A small two-wheeled classroom robot rides on a front castor. This bottom plate carries the castor and the line-sensor carrier, and steadies both drives from below.

Coordinates in mm, from under the axle's middle, x along the axle, front toward −y:
- Four M3 posts to the deck above: (±40, −55), (±40, −125).
- Castor below, two M3 screws: (±20, −125).
- Sensor carrier on top, two M3 screws: (±10, −145). Its boards start at y = −165.
- Two drive feet on top, M3 screws from below: (±30, −15), (±30, −25). Each foot must be adjustable by about 1 mm along x, to set its wheel upright.
- Add-ons: M3 on a 10 mm grid.

Loads: 72 N up through the castor when a hand leans on the robot; 48 N outward at each foot. Used indoors and handled by children. Needed: 1,000 a year.

The posts set the width: with holes at x = ±40 and 5 mm to the edge, the plate is 90 mm wide. It starts at y = −10, 5 mm behind the feet's rear screws, and its nose ends at −150, just past the carrier's screws.

The castor's screws sit 20 mm inside the front posts, so the 72 N load makes a bending moment of 36 N x 20 mm = 0.72 N·m on each side. The feet pull in the plane of the sheet, where it is stiff. I choose 1 mm S355, laser cut, and would test it under the castor load.

At the feet the round holes become slots, 3.4 mm wide with 1.2 mm of travel along x. That sets the wheels without shims. The rest of the plate has M3 holes on the 10 mm grid, mostly joined in pairs. Edges are brushed round and powder coated, since children hold the robot here.

The model, in CadQuery:

```python
"""Lower deck."""

import cadquery as cq

SHEET = 1
GRID = 10
M3_HOLE = 3.4
WAIST = 1.2  # of a dog-bone slot
SHOULDER = -140  # front edge of both decks, beside their noses
LOWER_W = 90
LOWER_REAR = -10
LOWER_NOSE = -150
LOWER_SCOOP = (47, 26)
LOWER_CORNER_R = 4
SERVO_X = 56
SERVO_T = 32  # over the flanges
SERVO_HOLES_X = (4, 12, 20, 28)
SERVO_SCREWS_X = SERVO_HOLES_X[1::2]
BRACKET_SLIDE = 1.2  # travel of the feet's screws along x
FOOT_Y = -sum(SERVO_SCREWS_X) / 2
FOOT_NUTS = [(GRID, s * GRID / 2) for s in (-1, 1)]
SIDES = (-1, 1)


def dog_bone():
    """Two holes at the grid's pitch along y, joined by a hollow waist."""
    r = M3_HOLE / 2
    flank_r = ((GRID / 2) ** 2 + (WAIST / 2) ** 2 - r ** 2) / (2 * r - WAIST)
    share = r / (r + flank_r)  # where a flank touches its hole
    touch_x, touch_y = (flank_r + WAIST / 2) * share, GRID / 2 * (1 - share)
    return (
        cq.Workplane("XY")
        .moveTo(-touch_x, touch_y)
        .threePointArc((0, GRID / 2 + r), (touch_x, touch_y))
        .threePointArc((WAIST / 2, 0), (touch_x, -touch_y))
        .threePointArc((0, -GRID / 2 - r), (-touch_x, -touch_y))
        .threePointArc((-WAIST / 2, 0), (-touch_x, touch_y))
        .close()
        .val()
    )


def deck_plate(width, rear, nose, scoop, corner_r):
    """A plate with a nose that two hollow arcs lead out to."""
    scoop_x, scoop_r = scoop
    scoops = (
        cq.Workplane("XY")
        .pushPoints([(side * scoop_x, SHOULDER - scoop_r) for side in SIDES])
        .circle(scoop_r)
        .extrude(SHEET)
    )
    return (
        cq.Workplane("XY")
        .center(0, (rear + nose) / 2)
        .rect(width, rear - nose)
        .extrude(SHEET)
        .cut(scoops)
        .edges("|Z")
        .fillet(corner_r)
    )


def perforate(points, phase):
    """Pairs grid points into dog-bones, staggered from column to column; a point left over is a plain hole."""
    slots = [(x, y - GRID / 2) for x, y in sorted(points) if (x + y + phase) // GRID % 2 and (x, y - GRID) in points]
    taken = {(x, y + end * GRID / 2) for x, y in slots for end in SIDES}
    return slots, sorted(points - taken)


def deck_points(width, rear, nose):
    """The grid over a deck, with five columns on its nose."""
    columns = range(-(width - GRID) // 2, width // 2, GRID)
    return {(x, y) for x in columns for y in range(rear - GRID // 2, nose, -GRID) if y > SHOULDER or abs(x) <= 2 * GRID}


FOOT_PLACES = [(s * (SERVO_X - SERVO_T / 2 - x), FOOT_Y + y) for s in SIDES for x, y in FOOT_NUTS]

slots, holes = perforate(deck_points(LOWER_W, LOWER_REAR, LOWER_NOSE) - set(FOOT_PLACES), GRID)
slot = dog_bone()

slot_cuts = cq.Workplane("XY").pushPoints(slots).eachpoint(lambda loc: slot.moved(loc), True).extrude(SHEET)
hole_cuts = cq.Workplane("XY").pushPoints(holes).circle(M3_HOLE / 2).extrude(SHEET)
# the wheels are set upright on these
setting_cuts = cq.Workplane("XY").pushPoints(FOOT_PLACES).slot2D(BRACKET_SLIDE + M3_HOLE, M3_HOLE).extrude(SHEET)

result = (
    deck_plate(LOWER_W, LOWER_REAR, LOWER_NOSE, LOWER_SCOOP, LOWER_CORNER_R)
    .cut(slot_cuts)
    .cut(hole_cuts)
    .cut(setting_cuts)
)
```
